Under a buoy's frame, stainless rods of 16 mm carry the floats, and each rod is held at two places by this part. It sits between an aluminium plate above and a steel plate 40 mm below. In half the places the rod's axis is 12 mm under the upper plate, in the other half 28 mm. Two upright steel sleeves, 12 mm across, keep the plates apart; they stand 18 mm to one side of the rod's axis, 10 mm either way from the part's middle, and their screws' preload must not pass through this part. A level 4 mm hole crosses the rod there, to fix it lengthways. A sunk float loads one place with up to 267 N. The rod must not touch the aluminium. Expect splash and a 40 K swing; 240 a year.

Two rod heights in a 40 mm gap are symmetrical: 12 from one plate is 28 from the other. So one block, turned over, serves both.

Acetal insulates stainless from aluminium, takes up little water and machines cleanly from 40 mm square bar. The block is sawn 38 long, reamed to 16.2 for the rod and chamfered 0.5 at the bore's ends. Spread over the rod, 267 N is only 267 / (38 × 16) = 0.44 MPa.

The sleeves pass 12.2 mm holes, with 3.8 mm of wall to the bore. The block is faced to 39.7, 0.3 lower than the sleeves. Over 40 K it grows about 0.18, so the plates never squeeze it and the screws keep their preload on steel.

A 4 mm cross hole runs level through the whole block, between the sleeve holes with 1.9 to spare on each side, for a spring pin that locks the rod.

The model, in FreeCAD:

```python
"""Rod clamp. A block that is pinned to its rod and sits on two sleeves; turned over, it holds the lower rod"""

import FreeCAD as App
import Part
from FreeCAD import Vector

ROD_PIN_D = 4
ROD_D = 16
CLAMP_L = 38
CLAMP_BAR = 40
CLAMP_BORE = 16.2
CLAMP_WALL = 4
CLAMP_EDGE = 0.5
CLAMP_SCREWS = [(-10, 18), (10, 18)]
CLAMP_SLEEVE_HOLE = 12.2
CLAMP_RELIEF = 0.3  # the block is lower than its sleeves by more than it grows in summer
CLAMP_NEAR = ROD_D / 2 + CLAMP_WALL

bottom = CLAMP_NEAR - CLAMP_BAR
part = Part.makeBox(CLAMP_L, CLAMP_BAR, CLAMP_BAR - CLAMP_RELIEF,
                    Vector(-CLAMP_L / 2, -CLAMP_NEAR, bottom))
part = part.cut(Part.makeCylinder(CLAMP_BORE / 2, CLAMP_L,
                                  Vector(-CLAMP_L / 2, 0, 0), Vector(1, 0, 0)))
part = part.makeChamfer(CLAMP_EDGE, [e for e in part.Edges if isinstance(e.Curve, Part.Circle)])

holes = [Part.makeCylinder(CLAMP_SLEEVE_HOLE / 2, CLAMP_BAR + 2, Vector(x, y, bottom - 1))
         for x, y in CLAMP_SCREWS]
holes.append(Part.makeCylinder(ROD_PIN_D / 2, CLAMP_BAR + 2,
                               Vector(0, -CLAMP_NEAR - 1, 0), Vector(0, 1, 0)))
for hole in holes:
    part = part.cut(hole)

result = part
Part.show(result)
```
